The back of an operator's panel has a 400 x 360 mm opening for wiring. This cover closes it against splashes. Datum: the middle of the opening.

- A raised frame surrounds the opening: 460 x 420 mm outside, 18 mm wide, 5 mm high.
- The frame has eight M4 threads, at the corners x = ±221, y = ±201 and midway between them.
- A foam gasket, 10 mm wide and 7 mm thick, sits just inside the frame and is squeezed to 5 mm. Reckon with 0.1 N of push for each millimetre of its length.
- The gasket must stay squeezed between the screws too.
- The cover comes off for service and is handled by its edges.
- 40 a year.

The frame already fixes how far the gasket is squeezed, so the cover only has to stay flat between screws. That decides its thickness.

The longest gap is 221 mm. Take a 30 mm strip of the cover along the edge, held at both screws. In 2 mm sheet the foam bows it by 0.1 × 221⁴ / (384 × 200,000 × 20) = 0.16 mm, small against the 2 mm of squeeze. A 1 mm sheet would bow eight times as far, 1.2 mm, and the seal would lose more than half of its squeeze midway.

A bent rim would also stiffen thin sheet, but it would add four bends and stand proud of the panel. A flat 460 x 420 mm blank in stainless 304 needs only the laser and deburring. The laser leaves sharp edges, and the cover is held by them, so all edges are deburred on both faces.

It covers the frame exactly, with 8 mm corner radii for the hands. The eight holes are 4.5 mm, so all screws start easily.

The part in CadQuery (millimetres):

```python
"""Hatch, drawn upright: the brief's y is z here, and y = 0 is the face that lies on the frame."""

import cadquery as cq

CLEAR = {3: 3.4, 4: 4.5, 5: 5.5, 6: 6.6, 8: 9, 10: 11}
TERMINAL_T = 2
HATCH = (460, 420)
HATCH_FRAME = (18, 5)


def row(count, pitch, middle=0):
    return tuple(middle + (k - (count - 1) / 2) * pitch for k in range(count))


HATCH_BOLTS = [
    (x, z)
    for x in row(3, (HATCH[0] - HATCH_FRAME[0]) / 2)
    for z in row(3, (HATCH[1] - HATCH_FRAME[0]) / 2)
    if x or z
]

hatch = (
    cq.Workplane("XZ")
    .rect(*HATCH)
    .extrude(-TERMINAL_T)
    .edges("|Y")
    .fillet(8)
    .faces("<Y")
    .workplane(origin=(0, 0, 0))
    .pushPoints(HATCH_BOLTS)
    .hole(CLEAR[4])
)

result = hatch
```
